Needed: a static seal between the foot of a robot arm and the flat metal cover under it.
- The foot has a 94 mm bore with a step round it, 102 mm across. With the cover screwed home, metal on metal, the step is 1.3 mm high.
- The cover is 1.5 mm aluminium sheet on three M3 screws outside the step, so the seal must not bow it.
- The seal may not reach into the bore, where wires lie.
- Dust and splashing water, IP54, 0 to 50 °C.
- The cover is opened now and then for service, and the seal should survive that.
- 4,000 a year.

A solid rubber ring would push hard on a thin cover held at only three points. Foam gives way with little force, so the ring is foam, cut flat on a steel-rule die. It must be a soft closed-cell foam, such as EPDM: open cells would soak up splashed water and let it through.

It is 2 mm thick and is squeezed to the 1.3 mm that the step leaves, by 35 %. That takes up some unevenness in the sheet. The cover meets the foot metal on metal, so tightening the screws can't squeeze it any further.

The inside is 96 mm, 1 mm back from the bore all round. The outside is 101.4 mm, 0.3 mm short of the step all round, so that the ring drops in without buckling. That leaves a sealing face 2.7 mm wide, still more than the foam's thickness.

A ring level with the bore wouldn't keep out of it: pushed to one side by its play, it would reach 0.3 mm into it, and the squeezed foam would bulge a little further. Set back by 1 mm and pushed aside, the ring still leaves 0.7 mm for the bulge and the die's tolerance.

CAD program (FreeCAD, mm):

```python
"""Base gasket."""

import FreeCAD as App
import Part
from FreeCAD import Vector


class Sizes:
    def __init__(self, r, thick, squeezed, play, setback):
        self.r, self.thick, self.squeezed, self.play, self.setback = r, thick, squeezed, play, setback


BASE_INSIDE_R = 47
BASE_GASKET = Sizes(r=51, thick=2, squeezed=1.3, play=0.3, setback=1)  # setback: from the bore, for the play, the squeezed foam's bulge and the die's tolerance


def ring(inner_r, outer_r, height):
    return Part.makeCylinder(outer_r, height).cut(Part.makeCylinder(inner_r, height))


gasket = ring(BASE_INSIDE_R + BASE_GASKET.setback, BASE_GASKET.r - BASE_GASKET.play, BASE_GASKET.thick)

result = gasket
Part.show(result)
```
